Three identical cranks carry the tray of a benchtop shaker round a 19 mm circle. Heights are in mm from the underside of the lowest bearing.

Each crank turns in two 6201 bearings (bore 12, width 10) from z=0 to 20, in a frame that ends at z=24. A third 6201, z=82 to 92, sits in the moving plate, whose underside is at z=78. The plate must lift off by hand. An M6 screw and 18 mm washer at each end clamp the inner rings.

A counterweight with a 38 mm bore comes on from above and sits at z=30 to 55. One crank of the three also takes a pulley, same bore, z=55 to 75, which drives it with 0.12 N m x 3.37 = 0.4 N m. Both have M6 set screws, on the side of the throw.

At worst one crank takes 22 kg x 6.5 m/s² = 143 N sideways at z=87. The throws must agree within 0.03 mm, or the plate binds. Quantity: 3,000 a year.

Everything hangs on equal throws, so each crank is one piece of C45 steel, turned in offset jaws and then ground. The pin stands 9.5 mm off the axis. All three are alike, the driven one too.

The middle is a 37.94 mm collar. The pin's 16 mm shoulder reaches 9.5 + 8 = 17.5 mm from the axis, so 38 mm bores slide over it from above. A flat at 18.2 mm, just outside that shoulder, takes the set screws. The counterweight stands on a circlip, in a groove 36 mm across.

Bending is greatest at the upper frame bearing, 72 mm below the load: 32 x 143 x 72 / (π x 12³) = 61 MPa. The tapping hole in the end adds about 3%. That is low for C45.

The journals end 0.5 mm short of their bearings, so the washers press on the inner rings and not on the shaft. The pin is 11.99 mm, a sliding fit, which lets the plate come off by hand.

CAD program (CadQuery, mm):

```python
"""Eccentric, built with z = 0 at the collar's lower face, 26 mm above the underside of the lowest bearing.

LOWER_Z, UPPER_Z, COLLAR_Z, COLLAR_TOP and WEIGHT_Z are heights above the bench, which lies 50 mm below that underside.
"""

import cadquery as cq

THROW = 9.5
BEARING_BORE = 12
BEARING_W = 10
PIN_D = BEARING_BORE - 0.01  # g6: the moving plate lifts off by hand for a new belt
END_GAP = 0.5
LOWER_Z, UPPER_Z = 50, 132  # undersides of the bearings
SHOULDER_D, COLLAR_D, COLLAR_Z, COLLAR_TOP, COLLAR_FLAT, SLIP = 16, 38, 76, 125, 18.2, 0.06
SHAFT_GROOVE_D = 36
SHAFT_GROOVE_W = 1.85
WEIGHT_Z = 80
TAP_DEEP, DRILL_DEEP = 12, 16


def journal(across, bearings, neck):
    """From the collar's face at z = 0: a shoulder, and the seat of the bearings with its tapped end."""
    return (
        cq.Workplane("XY")
        .circle(SHOULDER_D / 2)
        .extrude(neck)
        .faces(">Z")
        .workplane()
        .circle(across / 2)
        .extrude(bearings * BEARING_W - END_GAP)
        .faces(">Z")
        .edges()
        .chamfer(0.8)
        .faces(">Z")
        .workplane()
        .hole(6, TAP_DEEP)
        .faces(">Z")
        .workplane()
        .hole(5, DRILL_DEEP)
    )


def ring(bore, outside, height):
    return cq.Workplane("XY").circle(outside / 2).circle(bore / 2).extrude(height)


height = COLLAR_TOP - COLLAR_Z
# flat for the set screws, on the side of the throw
flat = cq.Workplane("XY", origin=(COLLAR_FLAT, 0, 0)).box(5, COLLAR_D, height, centered=(False, True, False))
groove = ring(SHAFT_GROOVE_D, COLLAR_D, SHAFT_GROOVE_W).translate((0, 0, WEIGHT_Z - SHAFT_GROOVE_W - COLLAR_Z))
lower = journal(BEARING_BORE, 2, COLLAR_Z - LOWER_Z - 2 * BEARING_W).rotate((0, 0, 0), (1, 0, 0), 180)
pin = journal(PIN_D, 1, UPPER_Z - COLLAR_TOP).translate((THROW, 0, height))

shaft = (
    cq.Workplane("XY")
    .circle((COLLAR_D - SLIP) / 2)
    .extrude(height)
    .edges("%CIRCLE")
    .chamfer(0.5)
    .cut(flat)
    .cut(groove)
    .union(lower)
    .union(pin)
)

result = shaft
```
